Background: the rotor core of an eight-pole servo motor is two stacks, each 16 mm long, with a row of bonded magnets round each. This is the sheet both stacks are made from.

Requirements:
- Shaft seat of 30.03, with a way 4 wide and 1.5 deep. The core is pressed on and carries 8.59 N m.
- Eight arc magnets a row, inner radius 31, each spanning 41°. They need placing while the adhesive cures.
- The two rows must end up turned 7.5° against each other, to cancel cogging.
- Each stack must hold together before pressing. Its first sheet is a separate part.
- Speed up to 5000 rpm; the field ripples as teeth pass.
- 744,000 sheets a year.

The sheet has to place magnets, take torque and produce the skew, and a die can cut all three features at no extra cost. I stamp it from 0.5 mm M400-50A in a progressive die; thin sheets also keep eddy currents from the passing teeth small.

Eight nibs, 2 wide and 0.7 high, stand on the 62 rim. The gap between neighbouring magnets is 4° at radius 31, or 2.16, so each magnet is placed within about 0.1.

The nibs are set 3.75° off symmetry with the tab. Turned over, the second stack has them 3.75° the other way, which gives the 7.5° from a single sheet and a single way in the shaft.

The tab is 3.94 wide and 1.3 high. Shared over 64 sheets, peak torque puts under 10 N on each. Four half-sheared studs on a 46 circle lock the stack.

The part in CadQuery (millimetres):

```python
"""Rotor lamination."""

from math import cos, radians, sin
import cadquery as cq

CORE_SEAT = 30
CORE_KEY = (4, 1.5)             # wide, deep
SHEET = 0.5
INTERLOCK = (2, 0.25)           # half-sheared studs that hold a stack together: diameter, height
INTERLOCK_FIT = 0.02
POLES = 8
SKEW = 7.5
CORE_R = 31
CORE_INTERLOCK_PCD = 46


def polar(r, angle):
    return r * cos(radians(angle)), r * sin(radians(angle))


def circle_of(diameter, count, start=0):
    return [polar(diameter / 2, start + 360 * k / count) for k in range(count)]


CORE_INTERLOCKS = circle_of(CORE_INTERLOCK_PCD, 4, 45)


def rotor_blank():
    """Nibs place the magnets. They lie half the skew off the tab, so the second stack is only turned over."""
    return (
        cq.Workplane("XY")
        .circle(CORE_R)
        .circle(CORE_SEAT / 2)
        .extrude(SHEET)
        .polarArray(CORE_R, SKEW / 2 + 180 / POLES, 360, POLES)
        .rect(1.4, 2)
        .extrude(SHEET)
        .moveTo(CORE_SEAT / 2, 0)
        .rect(2 * CORE_KEY[1] - 0.4, CORE_KEY[0] - 0.06)
        .extrude(SHEET)
    )


places = CORE_INTERLOCKS

d, high = INTERLOCK
studs = cq.Workplane("XY").pushPoints(places).circle((d + INTERLOCK_FIT) / 2).extrude(-high)
recesses = (
    cq.Workplane("XY")
    .workplane(offset=SHEET - high)
    .pushPoints(places)
    .circle(d / 2)
    .extrude(high)
)

result = rotor_blank().union(studs).cut(recesses)
```
